Top plate of the bracket that hangs an X-ray detector under a robot's wrist; 20 a year. Datum: the wrist's axis, with x and y across it.

- Above: a round spacer, 63 across, with a pilot 31.46 across and 3 long. Four M6 screws come up from below at (±17.7, ±17.7), and a 6 mm pin at (0, 25) reaches 7 mm below the spacer's face.
- Below: two upright webs, 8 thick and 66 wide, centred at y ±35. Each has M3 threads, 10 deep, in its top edge at x ±22.
- On the axis, a lead with a 6 mm plug passes in a push-in grommet, made for a 12 mm hole in 4.5 mm sheet.
- The whole head weighs 2.6 kg, and the wrist may jerk it round with 35 N m.
- Hands touch the edges.

The loads are small, so the thickness follows from what meets in the middle. The spacer's pilot needs a recess, and the grommet wants 4.5 mm of metal below it. A 3.5 mm recess in 8 mm plate gives exactly that, and leaves 0.5 mm under the pilot.

I mill it from 6061 plate, as recess and pin hole have to be true to each other. The recess is 31.5 mm across and the pin hole is reamed to 6 mm right through.

At 66 × 80 mm the plate is as wide as the webs and stands 1 mm past their outer faces. The webs hang on four M3 screws, countersunk from above. They lie 41 mm from the axis, outside the spacer, so a web can be taken off with the plate still on the wrist. The upright corners have a 2 mm radius. The edges round the top and bottom faces have a 0.3 mm chamfer, as sharp ones could cut a hand.

CAD program (CadQuery, mm):

```python
"""Detector mount. z = 0 is the wrist's face, on top of the 15 mm spacer; the plate's top is z = -15."""

import cadquery as cq

TOOL_PCD = 50
TOOL_RECESS = 31.5
TOOL_WAY = 12
TOOL_DOWEL_D = 6
ADAPTER_T = 15
HEAD_PLATE_T = 8
PLATE_R = 2
BREAK = 0.3  # chamfer on a cut edge that a hand meets
HEAD_RECESS = 3.5
HEAD_Z = -ADAPTER_T - HEAD_PLATE_T  # underside of the plate
MOUNT = (66, 80)
WEB_T = 8
CLEAR = {3: 3.4, 6: 6.6}
SUNK_HEAD, SUNK_BELOW = 2.24, 0.3  # ISO 10642 head a diameter; head under the face
BOTH = (-1, 1)

WEB_Y = (MOUNT[1] - WEB_T) / 2 - 1
WEB_TOP_X = (-22, 22)
MOUNT_SPOTS = [(x, s * WEB_Y) for x in WEB_TOP_X for s in BOTH]


def make_detector_mount():
    plate = (
        cq.Workplane("XY", origin=(0, 0, HEAD_Z))
        .box(*MOUNT, HEAD_PLATE_T, centered=(True, True, False))
        .edges("|Z")
        .fillet(PLATE_R)
        .faces("|Z")  # round the bottom face and the top
        .edges()
        .chamfer(BREAK)
    )
    plate = plate.cut(
        cq.Workplane("XY", origin=(0, 0, -ADAPTER_T)).circle(TOOL_RECESS / 2).extrude(-HEAD_RECESS)
    )
    return (
        plate.faces(">Z")
        .workplane(origin=(0, 0, -ADAPTER_T))
        .tag("top")
        .polarArray(TOOL_PCD / 2, 45, 360, 4)
        .hole(CLEAR[6])
        .workplaneFromTagged("top")
        .pushPoints([(0, 0)])
        .hole(TOOL_WAY)
        .workplaneFromTagged("top")
        .pushPoints(MOUNT_SPOTS)
        .cskHole(CLEAR[3], round(SUNK_HEAD * 3 + 2 * SUNK_BELOW, 2), 90)
        .workplaneFromTagged("top")
        .pushPoints([(0, TOOL_PCD / 2)])
        .hole(TOOL_DOWEL_D)
    )


result = make_detector_mount()
```
